This plate carries the drive of a leg joint: a reducer, and the motor that turns it by belt. One design must serve hip, knee and ankle of both legs, 60 a year.

Datum: the joint axis, and the plane where reducer, motor and leg link bear from inside.

- Reducer: 70 mm case, spigot 54 x 1.5, six M4 threads on a 62 circle, the first 30° from the leg's line. Its 8 mm input shaft passes outward and needs a bearing; the shaft's shoulder is 1.5 outside the plane.
- Motor: 70.2 below, adjustable by 1.5 each way. Pilot 22, four M3 threads on a 31 circle at 45°.
- Pulleys start 11.5 outside the plane; the motor's is 27 across.
- Link: M4 threads 27 either side, 106 and 156 below. The upper pair takes 7 mm spigots. The link's front wall, 33 forward, runs outward past the plate's edge.
- Cable guard: M3 threads 28.2 forward, 43 and 51 below.
- At the ankle a 50 mm motor passes through, 131 below.

Peak torque: 107 N m.

The plate has to hold two shafts parallel and pass 107 N m into the link. At 60 a year with no tools, I mill it from 8 mm 7075.

The thickness follows from the input bearing. The 1.5 mm spigot recess, a 688 bearing 5 mm wide and a 1.5 mm lip behind it add up to 8. That also leaves 3.5 mm to the pulleys.

The motor's pilot and screw holes are slots with 1.5 mm of travel each way, which tension the belt. The screw heads are sunk, which leaves 4 mm between them and the pulley's flange.

The four link fixings lie 37 mm from their common centre, so peak torque puts 107 / (4 × 0.037) = 720 N on each. The 7 mm spigots locate the plate.

The 58 x 52 window lets the ankle's second motor through. Smaller windows and a ring-shaped recess behind the gear save weight. The outline is symmetric, with guard holes along both edges, so the plate fits either leg. The link's front wall begins 33 mm from the middle. Long edges at 33 mm leave no gap, and a plate cut 0.1 mm too wide jams on the wall before its spigots enter. So both edges lie at 32.7 mm, which leaves 0.3 mm to the wall and 2.2 mm of metal beside the spigot holes.

CAD program (CadQuery, mm):

```python
"""Drive plate. x points outward, y to the back and z up the leg. The joint axis is the x axis; the plane where reducer, motor and link bear lies at x = 143."""

import math
import cadquery as cq

R10 = 5.2
RUN = 0.05
RACE_FIT = 0.008                                        # interference of a ball bearing's ring: k5 and N7
LEAD = 0.4                                              # lead-in chamfer
CLEARANCE = {3: 3.4, 4: 4.5}
COUNTERBORE = {3: 6.5}


def side_view(x, y=0, z=0):
    """A workplane for a side view: (y, z)."""
    return cq.Workplane("YZ", origin=(x, y, z))


def seat_bore(d, floor, mouth):
    """A bore with a lead-in at its mouth."""
    r, lead = d / 2, math.copysign(LEAD, mouth - floor)
    return (
        cq.Workplane("XY")
        .polyline([(floor, 0), (floor, r), (mouth - lead, r), (mouth, r + LEAD), (mouth, 0)])
        .close()
        .revolve(360, (0, 0, 0), (1, 0, 0))
    )


SHAFT_BEARING = (8, 10.6, 16, 5)
SHAFT_SEAT = SHAFT_BEARING[2] - RACE_FIT
SEAT = 8                                    # the plate's thickness
MOTOR_PILOT = 22
BEARING_LIP = 14
MOTOR_PCD, MOTOR_GRIP = 31, 4.5

CASE_PCD, CASE_SCREW, GEAR_SPIGOT = 62, 4, 54
SPIGOT = 1.5

LEG_CENTRES = 70.2
TENSION = 1.5                               # the motor slides so far each way; a key reaches its screws past the pulley

PLATE_X = (143, 151)
LEG_HALF = 33
PLATE_HALF = LEG_HALF - 0.3                 # clears the link's front wall, which begins at LEG_HALF
BRACKET_Z = (-163, -100)
FOOT_DRIVE_Z = -131
SPACER_Y, SPACER_Z, SPACER_SPIGOT = 27, -106, (7, 4)    # the spigots of the cover's spacers locate the drive plate on its link: diameter, and depth in the link
PLATE_SCREWS = [(y, -156) for y in (-SPACER_Y, SPACER_Y)]
GRILLE_SCREWS = [(y, z) for y in (-28.2, 28.2) for z in (-43, -51)]

inner, outer = PLATE_X

# The plate
plate = (
    side_view(inner)
    .moveTo(36, 0)
    .threePointArc((0, 36), (-36, 0))
    .lineTo(-36, -20)
    .lineTo(-PLATE_HALF, -30)
    .lineTo(-PLATE_HALF, BRACKET_Z[0])
    .lineTo(PLATE_HALF, BRACKET_Z[0])
    .lineTo(PLATE_HALF, -30)
    .lineTo(36, -20)
    .close()
    .extrude(SEAT)
)
plate = plate.edges("|X").edges("<Z").fillet(6)
plate = plate.edges("|X").edges(cq.selectors.BoxSelector((inner, -40, -31), (outer, 40, -19))).fillet(20)
plate = plate.faces(">X").edges().chamfer(1)

# The gear's seat with the input bearing
plate = (
    plate
    .cut(seat_bore(GEAR_SPIGOT + RUN, inner + SPIGOT, inner))
    .cut(side_view(inner).polarArray(CASE_PCD / 2, 0, 360, 6).circle(CLEARANCE[CASE_SCREW] / 2).extrude(SEAT))
    .cut(seat_bore(SHAFT_SEAT, inner + SPIGOT + SHAFT_BEARING[3], inner + SPIGOT))
    .cut(side_view(inner).circle(BEARING_LIP / 2).extrude(SEAT))
    .cut(side_view(inner + SEAT / 2).circle((CASE_PCD - 11) / 2).circle(22 / 2).extrude(SEAT / 2))
)

# The motor's slots
pitch = MOTOR_PCD / math.sqrt(2)
plate = (
    plate
    .cut(
        side_view(inner, z=-LEG_CENTRES)
        .slot2D(MOTOR_PILOT + 2 * TENSION, MOTOR_PILOT, 90)
        .extrude(SEAT)
    )
    .cut(
        side_view(inner, z=-LEG_CENTRES)
        .rarray(pitch, pitch, 2, 2)
        .slot2D(CLEARANCE[3] + 2 * TENSION, CLEARANCE[3], 90)
        .extrude(SEAT)
    )
    .cut(
        side_view(inner + MOTOR_GRIP, z=-LEG_CENTRES)
        .rarray(pitch, pitch, 2, 2)
        .slot2D(COUNTERBORE[3] + 2 * TENSION, COUNTERBORE[3], 90)
        .extrude(SEAT - MOTOR_GRIP)
    )
)

# Windows: y from and to, z from and to, corner radius
for y0, y1, z0, z1, radius in (
    (-29, 29, FOOT_DRIVE_Z - 26, FOOT_DRIVE_Z + 26, 22),
    (-22, 22, -52, -38, R10),
    (-29, -17.5, -98, -57, R10),
    (17.5, 29, -98, -57, R10),
    (-13, 13, -101, -89, R10),
):
    plate = plate.cut(
        side_view(inner, (y0 + y1) / 2, (z0 + z1) / 2)
        .rect(y1 - y0, z1 - z0)
        .extrude(SEAT)
        .edges("|X")
        .fillet(radius)
    )

# Spacer and screw holes
for points, d in (
    ([(-SPACER_Y, SPACER_Z), (SPACER_Y, SPACER_Z)], SPACER_SPIGOT[0]),
    (PLATE_SCREWS, CLEARANCE[4]),
    (GRILLE_SCREWS, CLEARANCE[3]),
):
    plate = plate.cut(side_view(inner).pushPoints(points).circle(d / 2).extrude(SEAT))

result = plate
```
